On two of a track's carriages, 80 a year in all, a drive pinion and a small grease pinion run on an open rack and need a guard that travels with them. Measured from the pinion's axis and the outer face of its mounting plate: the pinion is 67.7 mm over its tips, and its end screw stands 34.3 mm out. The grease pinion's axis lies 62 mm ahead and 12.7 mm lower, and its 9 mm inlet reaches 48 mm out. The rack's tips lie 29.8 mm below, its side 28 mm out. Screw heads of the drive's flange end 28.4 mm behind the axis. The plate has M4 threads 97 mm ahead, 22 mm above and below. The guard also carries a rack brush on two M5 screws, 26 mm out, 4.2 and 20.2 mm above the axis, and a clip for the motor cables. The track runs inside the robot's guarded cell.

The guard covers the outside, top and front of both gears, all but the pinion's rearmost 6.8 mm; the mounting plate covers the inside up to 7 mm below the hood. One blank of 2 mm DC01, bent three times and blackened, does it: a side wall, a hood, and a front wall that ends in a 17 mm screw flange.

The side wall's inner face stands 37 mm out, 2.7 mm past the pinion's screw. Its lower edge hangs 10 mm below the rack's tips, so the mesh can't be reached straight from the side, but a 9 mm gap beside the rack stays open from below. The front wall must cross the rack and stops 3 mm above the teeth. The hood clears the pinion by about 2 mm. The rear stays open toward the flange and starts 27 mm behind the axis, just clear of the screw heads. That leaves an 11 mm gap to the flange, in which the pinion's teeth run bare. A finger can get in there or from below, so the guard doesn't replace the cell's fence: nobody may reach in until the drive is switched off and locked.

An 11 mm hole lets the grease inlet through. Three 6.4 mm holes take clinch nuts for the brush and the clip, since 2 mm sheet is too thin for M5 threads. Two M4 screws hold the guard.

The model, in build123d:

```python
"""Pinion guard.

The mounting plate's outer face is at x = -173, and out is toward -x.
The pinion's axis is at y = 100, z = 391.8; ahead is toward +y, and z is up.
"""

import math
from collections import namedtuple
from build123d import *

UP = (0, 0, 1)
DOWN = (0, 0, -1)
RIGHT = (1, 0, 0)
LEFT = (-1, 0, 0)
AWAY = (0, 1, 0)
LEVELLER_D = 30
LEVELLER_PITCH = 2
MODULE = 2
PINION_TEETH = 30
FELT_TEETH = 18
FEED_PER_TURN = 200
TOOTH_PITCH = FEED_PER_TURN / PINION_TEETH
PINION_R, FELT_R = (teeth * TOOTH_PITCH / math.tau for teeth in (PINION_TEETH, FELT_TEETH))
RACK = 24
RACK_Z = 338
PITCH_Z = RACK_Z + RACK - MODULE
PINION_Z = PITCH_Z + PINION_R
FELT_Y = 162
PLATE_X = -173
GUARD_X, GUARD_YS, GUARD_FOOT, GUARD_ZS, GUARD_END_ZS = -211, (73, 187), 17, (352, 429), (365, 423)
GUARD_SCREWS = [(197, PINION_Z - 22), (197, PINION_Z + 22)]
BRUSH_SCREW_X = -199
BRUSH_SCREW_ZS = (396, 412)
ABSORBER_D = 33
ABSORBER_PITCH = 1.5
SHEET = 2
CLINCH_HOLE = 6.4
Clip = namedtuple("Clip", "screw out loop along")
GUARD_CLIP = Clip((GUARD_X - SHEET / 2, 165, 413), LEFT, DOWN, AWAY)
COARSE = {3: 0.5, 4: 0.7, 5: 0.8, 6: 1, 8: 1.25, 10: 1.5, 16: 2, ABSORBER_D: ABSORBER_PITCH, LEVELLER_D: LEVELLER_PITCH}
TAP_DRILL = {3: 2.5, 4: 3.3, 5: 4.2, 6: 5, 8: 6.8, 10: 8.5, 16: 14, ABSORBER_D: 31.5, LEVELLER_D: 28}
RUN_OUT = 2.5  # pitches of drilled hole under a blind thread
Holes = namedtuple("Holes", "points into d depth kind blind head", defaults=("drill", False, None))
ON_BASE = (Align.CENTER, Align.CENTER, Align.MIN)


def facing(point, way):
    """A place whose z axis points the given way."""
    return Plane(origin=point, z_dir=way).location


def drill(*patterns):
    for holes in patterns:
        with Locations(*[facing(point, holes.into) for point in holes.points]):
            Cylinder(holes.d / 2, holes.depth, align=ON_BASE, mode=Mode.SUBTRACT)
            if holes.head:
                Cylinder(holes.head[0] / 2, holes.head[1], align=ON_BASE, mode=Mode.SUBTRACT)
            if holes.blind:
                Cylinder(pilot(holes) / 2, pilot_depth(holes), align=ON_BASE, mode=Mode.SUBTRACT)


def pilot(holes):
    return TAP_DRILL[holes.d] if holes.kind == "tap" else round(holes.d) - 0.2 if holes.kind == "ream" else holes.d


def pilot_depth(holes):
    return holes.depth + (RUN_OUT * COARSE[holes.d] if holes.kind == "tap" else 1)


def folded(plane, corners, t):
    """The section of a sheet whose middle runs through the corners, bent to an inside radius of one thickness."""
    with BuildSketch(plane) as section:
        with BuildLine():
            FilletPolyline(*corners, radius=1.5 * t)
        trace(line_width=t)
    return section.sketch


side = 1

start, end = GUARD_YS
foot, hood, (low, high) = PLATE_X - SHEET / 2, end - start - 2 * SHEET, GUARD_ZS
with BuildPart() as guard:
    extrude(folded(Plane.XY.offset(GUARD_END_ZS[0]), [(foot, end + GUARD_FOOT), (foot, end), (GUARD_X, end), (GUARD_X, start)], SHEET),
            amount=GUARD_END_ZS[1] - GUARD_END_ZS[0], dir=UP)
    extrude(folded(Plane.XZ.offset(-start), [(GUARD_X, low), (GUARD_X, high), (PLATE_X, high)], SHEET), amount=hood, dir=AWAY)
    drill(Holes([(PLATE_X, y, z) for y, z in GUARD_SCREWS], LEFT, 4.5, SHEET),
          Holes([(GUARD_X + SHEET / 2, FELT_Y, PITCH_Z + FELT_R)], LEFT, 11, SHEET),
          Holes([GUARD_CLIP.screw], RIGHT, CLINCH_HOLE, SHEET),
          Holes([(BRUSH_SCREW_X, end - SHEET / 2, z) for z in BRUSH_SCREW_ZS], AWAY, CLINCH_HOLE, SHEET))
    if side < 0:
        mirror(about=Plane.XZ, mode=Mode.REPLACE)

result = guard.part
```
